Each sprung drive wheel of an indoor delivery robot hangs on an arm that swings on a steel pin. This part holds the pin under the chassis and keeps it square, since any skew makes the wheel scrub.

The chassis is a 5 mm steel plate whose underside lies 30 mm above the pin's axis. It has four 6.6 mm holes, 10 mm to each side and 14 mm ahead of and behind the axis, with a 6 x 16 mm dowel between each pair. The pin's 36 mm shank, 16.04 mm thick, is pressed in from outboard up to a shoulder 21 mm from the dowels, and carries the arm beyond.

At worst the wheel twists it with 25 N m in roll and 15 N m in yaw. A castor ahead swivels to within 27 mm of the axis; the floor is 50 mm below it, and 30 mm must stay free. We need 4,000 a year.

A plain block does this job: 42 x 45 x 45 mm, sawn from square bar in aluminium 6061-T6. Its 42 mm width houses the whole 36 mm shank, and its lower face stays 35 mm above the floor.

The pin's bore is 16 mm, which gives 0.04 mm of interference, and goes right through. Bore and dowel seats are reamed in one jig, because squareness depends on their relation and not on the sawn faces. Two dowels 28 mm apart take the 15 N m of yaw with about 540 N each, so the screws needn't locate anything.

Four M6 threads, 14 mm deep, hold the block up. In roll it pries on one edge, 31 mm from the far pair of screws: 25 N m / 31 mm is 810 N, or 405 N a screw. Their drilled holes end 5 mm above the level of the bore. Below the bore 7 mm of metal remains.

CAD program (build123d, mm):

```python
"""Pivot block. It hangs under the chassis, its top at z = 0; two dowels set the pivot, and with it the wheel, square to the robot."""

from build123d import *

SIDES = (-1, 1)
PZ = (0, 0, 1)
NZ = (0, 0, -1)


def corners(x, y, about=(0, 0)):
    return [(about[0] + sx * x, about[1] + sy * y) for sx in SIDES for sy in SIDES]


CHASSIS_Z = 80
CHASSIS_T = 5
PIVOT_Z = 50
SHANK_D = 16
BLOCK_W, BLOCK_L, BLOCK_H, BLOCK_HOLES, BLOCK_THREAD = 42, 45, 45, (10, 14), 14
DOWEL_D = 6
DOWEL_L = 16


def rod(d, length, at, way=PZ):
    return Solid.make_cylinder(d / 2, length, Plane(at, z_dir=way))


def turned(points):
    """A body of revolution about z, from its half section (radius, z)."""
    with BuildPart() as part:
        with BuildSketch(Plane.XZ):
            with BuildLine():
                Polyline(points, close=True)
            make_face()
        revolve(axis=Axis.Z)
    return part.part


BORE_Z, DOWEL_DEPTH, DRILL_POINT = PIVOT_Z - CHASSIS_Z, DOWEL_L - CHASSIS_T + 3, 0.3 * DOWEL_D

with BuildPart() as part:
    Box(BLOCK_W, BLOCK_L, BLOCK_H, align=(Align.CENTER, Align.CENTER, Align.MAX))
    with Locations(*[Plane((s * BLOCK_W / 2, 0, BORE_Z), z_dir=(s, 0, 0)).location for s in SIDES]):
        CounterSinkHole(SHANK_D / 2, SHANK_D / 2 + 0.5, counter_sink_angle=90)
    for x, y in corners(*BLOCK_HOLES):
        add([rod(6, BLOCK_THREAD, (x, y, 0), NZ), rod(5, BLOCK_THREAD + 3, (x, y, 0), NZ)], mode=Mode.SUBTRACT)
    with Locations(*[(0, s * BLOCK_HOLES[1]) for s in SIDES]):
        add(turned([(0, 0), (0, -DOWEL_DEPTH - DRILL_POINT), (DOWEL_D / 2, -DOWEL_DEPTH), (DOWEL_D / 2, 0)]), mode=Mode.SUBTRACT)

result = part.part
```
